Oil vapour that follows the gas into a pump's condenser must not shoot straight on into the backing line. This part hangs inside the condenser and stands in its way.

- Condenser: upright can, 72 mm inside, 148 mm from the lid's flat underside to the floor.
- Gas and vapour enter from the side through a 24 mm bore, 136 mm below the lid.
- Gas leaves through a central 24 mm bore in the lid. The part is joined to the lid round this bore.
- No straight path from inlet to outlet, and no passage tighter than the outlet's 452 mm².
- Condensed oil must run off and drip to the floor.
- Vacuum inside, hot oil; no load but its own weight.
- Needed: 300 a year.

A cup hung open end up under the lid blocks the direct way and makes the gas turn twice. I spin it from 1 mm stainless 304, which welds to the lid at its rim.

It is 58 mm outside, so the ring left in the can has π(36² − 29²) = 1,430 mm², three times the outlet. Gas enters the cup through four 16 mm windows, 804 mm² together. They sit 31 mm above the cup's floor, so the floor and lower wall shield the outlet from below.

Oil that condenses inside leaves by a 3 mm hole in the middle of the floor and four more, 5 mm up the wall. Those four lie just above the 3 mm inside corner radius, where a drill still meets a straight wall.

CAD program (OpenSCAD, mm):

```openscad
// Condenser insert, open end up. z = 0 is the inside of the cup's floor;
// the rim, at z = 45, meets the lid's flat underside.

$fn = 192;

SHEET = 1;
INSERT_R = 28;
INSERT_H = 45;
WINDOW_D = 16;
WINDOW_UP = 31;
WEEP_D = 3;
WEEP_UP = 5;
BEND_R = 3;
HOLE_DEPTH = 10;

// A place at r from the axis, with its own z pointing outward and its y up.
module radial(angle, r, z) {
    rotate([0, 0, angle]) translate([0, -r, z]) rotate([90, 0, 0]) children();
}

// Points of the bend between floor and wall, from angle a0 to a1.
function bend(r, a0, a1, steps = 24) = [
    for (i = [0 : steps])
        let (a = a0 + (a1 - a0) * i / steps)
        [INSERT_R - BEND_R + r * cos(a), BEND_R + r * sin(a)]
];

// The section of a sheet that lies on a mandrel's line.
module spun_wall(thickness) {
    polygon(concat(
        [[WEEP_D / 2, 0]],
        bend(BEND_R, -90, 0),
        [[INSERT_R, INSERT_H], [INSERT_R + thickness, INSERT_H]],
        bend(BEND_R + thickness, 0, -90),
        [[WEEP_D / 2, -thickness]]
    ));
}

module drills() {
    for (hole = [[WINDOW_D, WINDOW_UP], [WEEP_D, WEEP_UP]], a = [0 : 90 : 270])
        radial(a, INSERT_R + SHEET, hole[1])
            cylinder(d = hole[0], h = 2 * HOLE_DEPTH, center = true);
}

difference() {
    rotate_extrude() spun_wall(SHEET);
    drills();
}
```
